The controller on an oven has four push keys in a row, and I need them as a single part between its face plate and its circuit board.

Use the back of the face plate as datum. The plate with its label is 3 mm thick. Its four openings are 12.6 x 8.6 mm with 1.8 mm corners, centred at -30, 0, 15 and 30 mm along the row. The board's front is 8.5 mm behind the datum. Behind each opening stands a small push switch, 5 mm high.

Screw bosses begin about 7 mm above the row's centre line. The housing's wall is 11.5 mm below it, and 43 mm to each side of the middle.

The keys should stand slightly proud of the label, return by themselves, and not press a switch when untouched. Pressing one must not work its neighbour. Fingers may be damp with alcohol. 1,200 a year.

Four loose keys would need four guides and springs. One silicone pressing gives keys, springs and spacers together, and alcohol does not harm it.

A web 80 x 12 mm and 1 mm thick lies against the back of the face plate. The keys are 12 x 8 mm, which leaves 0.3 mm all round in their openings, and stand 0.5 mm above the label. Behind each key a 4 mm plunger stops 0.3 mm short of its switch, so an untouched key never presses.

Five feet, 2 mm thick and 7.5 mm high, stand on the board: one at each end and one between every two keys. They hold the web up against the plate and keep a pressed key from pulling its neighbour down.

The keys at 0, 15 and 30 mm have only 0.5 mm of free web on at least one side. They will feel firmer than the one at -30 mm, and the feel needs trying on first samples.

The part in CadQuery (millimetres):

```python
"""Keypad. A web that stands on the display board, with a key and a plunger over each switch.

z points toward the user. The back of the face plate lies at z = 1, and the row's centre line at y = -31.5.
"""

import cadquery as cq

CONTROLLER_PROUD = 4
KEYS, KEY_W, KEY_H = [(x, -31.5) for x in (-30, 0, 15, 30)], 12, 8
KEYPAD_FEET, KEY_SWITCH_H, KEY_GAP = (-39, -15, 7.5, 22.5, 39), 5, 0.3
FACE_BACK = 1
DISPLAY_TOP = -7.5

row, web = KEYS[0][1], FACE_BACK - 1

keys = (
    cq.Workplane("XY", origin=(0, 0, FACE_BACK))
    .pushPoints(KEYS)
    .rect(KEY_W, KEY_H)
    .extrude(CONTROLLER_PROUD + 0.5 - FACE_BACK)
    .edges("|Z")
    .fillet(1.5)
)

feet = (
    cq.Workplane("XY", origin=(0, row, web))
    .pushPoints([(x, 0) for x in KEYPAD_FEET])
    .rect(2, KEY_H + 4)
    .extrude(DISPLAY_TOP - web)
)

plungers = (
    cq.Workplane("XY", origin=(0, 0, web))
    .pushPoints(KEYS)
    .circle(2)
    .extrude(-(web - DISPLAY_TOP - KEY_SWITCH_H - KEY_GAP))
)

pad = (
    cq.Workplane("XY", origin=(0, row, web))
    .box(80, KEY_H + 4, 1, centered=(True, True, False))
    .union(feet)
    .union(keys)
    .union(plungers)
)

result = pad
```
